- The core carries sixteen surface magnets on an alternator's shaft and closes their magnetic circuit.
- Datum: its front face. The shaft has a knurl 20.1 mm across from 0 to 21 mm, then a 22 mm collar.
- Magnets: 3 mm thick, 11.3 mm wide, 21 mm long, evenly spaced and glued. Their inner arc has a radius of 32.58 mm, with 0.08 mm for glue beneath. Each needs 0.15 mm of room at its sides. They give about 0.9 T.
- A separate sleeve holds the magnets against centrifugal force.
- Torque is 3.8 N m; speed reaches 6,600 rpm, and 7,920 rpm briefly.
- The cooling air for the machine's inside flows lengthwise, and should pass through this part.
- The stator's sheets have a 73 mm bore, and their waste is free to use.
- 30,000 a year, in dusty air.

Stator sheets leave discs just under 73 mm across. This core is 66.2 mm over its ridges, so its 60 sheets are stamped from that waste at no cost in steel. They interlock in the die and are painted.

- **The yoke is 2.5 mm thick,** under a 65 mm seat for the magnets. Half of a pole's flux passes along it: 0.9 × 11.3 / 2 / 2.5 = 2.0 T. That is about all the steel takes, so it cannot be thinner.
- **Sixteen ridges, 0.6 mm high,** leave places 11.6 mm wide. They space the magnets while the glue sets.
- **Six spokes, 1.5 mm wide,** leave π × (30² − 12.25²) − 6 × 1.5 × 17.75, almost 2,200 mm², open for air. Even if the whole torque bent them at their roots, the stress would be 3,800 / 6 / (21 × 1.5² / 6) = 80 MPa. Corners of 2 mm radius ease it.
- **The 20 mm bore** is 0.1 mm smaller than the knurl, which holds it without a key.

The model, in build123d:

```python
"""Rotor core. Ridges on the yoke place the magnets; the cooling air passes between the spokes."""

from build123d import *

CORE_LENGTH = 21
BORE_D = 73
POLES = 16
MAGNET_T = 3
MAGNET_WIDTH = 11.3
AIR_GAP, SLEEVE_T = 0.5, 0.3
BOND_UNDER, BOND_OVER, BOND_BESIDE = 0.08, 0.12, 0.15  # room round a magnet for its plating and the adhesive
SLEEVE_D = BORE_D - 2 * AIR_GAP
ROTOR_D = SLEEVE_D - 2 * (SLEEVE_T + BOND_OVER + MAGNET_T + BOND_UNDER)
ROTOR_YOKE, ROTOR_RIDGE, ROTOR_BOSS_D = 2.5, 0.6, 24.5
ROTOR_SPOKES, ROTOR_SPOKE_WIDTH, ROTOR_WINDOW_CORNER = 6, 1.5, 2
ROTOR_SEAT_D = 20

r = ROTOR_D / 2
with BuildPart() as part:
    with BuildSketch(mode=Mode.PRIVATE) as windows:
        Circle(r - ROTOR_YOKE)
        Circle(ROTOR_BOSS_D / 2, mode=Mode.SUBTRACT)
        with PolarLocations(r / 2, ROTOR_SPOKES, 180 / POLES):
            Rectangle(r, ROTOR_SPOKE_WIDTH, mode=Mode.SUBTRACT)
        fillet(windows.vertices(), ROTOR_WINDOW_CORNER)
    with BuildSketch():
        Circle(r + ROTOR_RIDGE)
        with PolarLocations(r, POLES):
            Rectangle(2 * MAGNET_T, MAGNET_WIDTH + 2 * BOND_BESIDE, mode=Mode.SUBTRACT)
        Circle(r)
        Circle(ROTOR_SEAT_D / 2, mode=Mode.SUBTRACT)
        add(windows.sketch, mode=Mode.SUBTRACT)
    extrude(amount=CORE_LENGTH)

result = part.part
```
